Two identical rings cage the contact fingers of a 630 A, 50 Hz plug-in contact, one near each end. They surround the live conductor in indoor air. Radii count from the ring's centre, angles from its x axis.

- Space twelve finger pairs, each 6.0 mm thick, at 15 degrees and every 30 degrees on, and stop them inward at a radius of 25 mm.
- In the front position, fit the fingers' slots: 2.6 mm wide, from radius 21 to 25 mm.
- In the rear position, still guide the pairs when their inner edges swing out to radius 31.6 mm.
- Let a 35 mm conductor through, up to 0.5 mm off centre.
- Take two 5 mm posts with 3.0 mm ends, at radius 28 mm, at 30 and 210 degrees.
- Carry 52 N inward from each pair, and a 150 N squeeze across the diameter.
- Stay within 74 mm in diameter.
- 120,000 a year.

An alternating current runs through the middle, so the ring must not be magnetic: austenitic 304 sheet. At 120,000 a year I pierce the bore and post holes, then blank the rim.

A thickness of 2 mm leaves 0.3 mm each side in the fingers' slots. Notches 6.3 mm wide give a 6.0 mm pair 0.3 mm of play, and their roots at radius 25 mm are the stops. Fillets of 0.5 mm in the root corners would catch a square-edged pair 0.14 mm short of the stops. So a half-round relief of 0.5 mm radius runs sideways into the flank at each corner instead, and the root stays flat across all 6.3 mm. The reliefs are blanked with the rim. The outside is 69 mm: with 2 mm tooth corners the flanks stay straight to about radius 32 mm, beyond the 31.6 mm that the pairs reach.

The bore is 41 mm, so an offset conductor still has 2.5 mm of clearance. That leaves a 4.5 mm band under the notches, where the 150 N squeeze gives about 160 MPa; 304 yields above 210 MPa. The 3.1 mm post holes sit in the middle of two teeth, with 2.3 mm of metal to the notches' reliefs on either side.

CAD program (CadQuery, mm):

```python
"""Support ring."""

import cadquery as cq

PAIRS, FIRST_PAIR = 12, 15
RING_T, RING_D, RING_BORE = 2, 69, 41
NOTCH_W, ROOT_R = 6.3, 25           # the notch roots are the fingers' inward stops
TOOTH_FILLET = 2
RELIEF_R = 0.5                      # cut into the flanks, so that the roots stay flat for square-edged fingers
POST_R = 28
POST_ANGLES = (30, 210)
TENON_HOLE = 3.1
BACK_R = 33.5

ring = (
    cq.Workplane("XY")
    .circle(RING_D / 2)
    .extrude(RING_T)
    .rotate((0, 0, 0), (0, 0, 1), FIRST_PAIR)  # the rim's seam falls in a notch
    .faces(">Z")
    .workplane(origin=(0, 0, 0))
    .polarArray(RING_D / 2, FIRST_PAIR, 360, PAIRS)
    .rect(RING_D - 2 * ROOT_R, NOTCH_W)
    .cutThruAll()
)

ring = ring.edges("|Z").filter(lambda e: e.Center().Length > BACK_R).fillet(TOOTH_FILLET)

# A slot along each root, whose round ends are the two reliefs
reliefs = (
    cq.Workplane("XY")
    .polarArray(ROOT_R + RELIEF_R, FIRST_PAIR, 360, PAIRS)
    .slot2D(NOTCH_W + 2 * RELIEF_R, 2 * RELIEF_R, 90)
    .extrude(RING_T)
)
ring = ring.cut(reliefs)

result = (
    ring.faces(">Z")
    .workplane(origin=(0, 0, 0))
    .hole(RING_BORE)
    .faces(">Z")
    .workplane(origin=(0, 0, 0))
    .polarArray(POST_R, POST_ANGLES[0], 360, len(POST_ANGLES))
    .hole(TENON_HOLE)
)
```
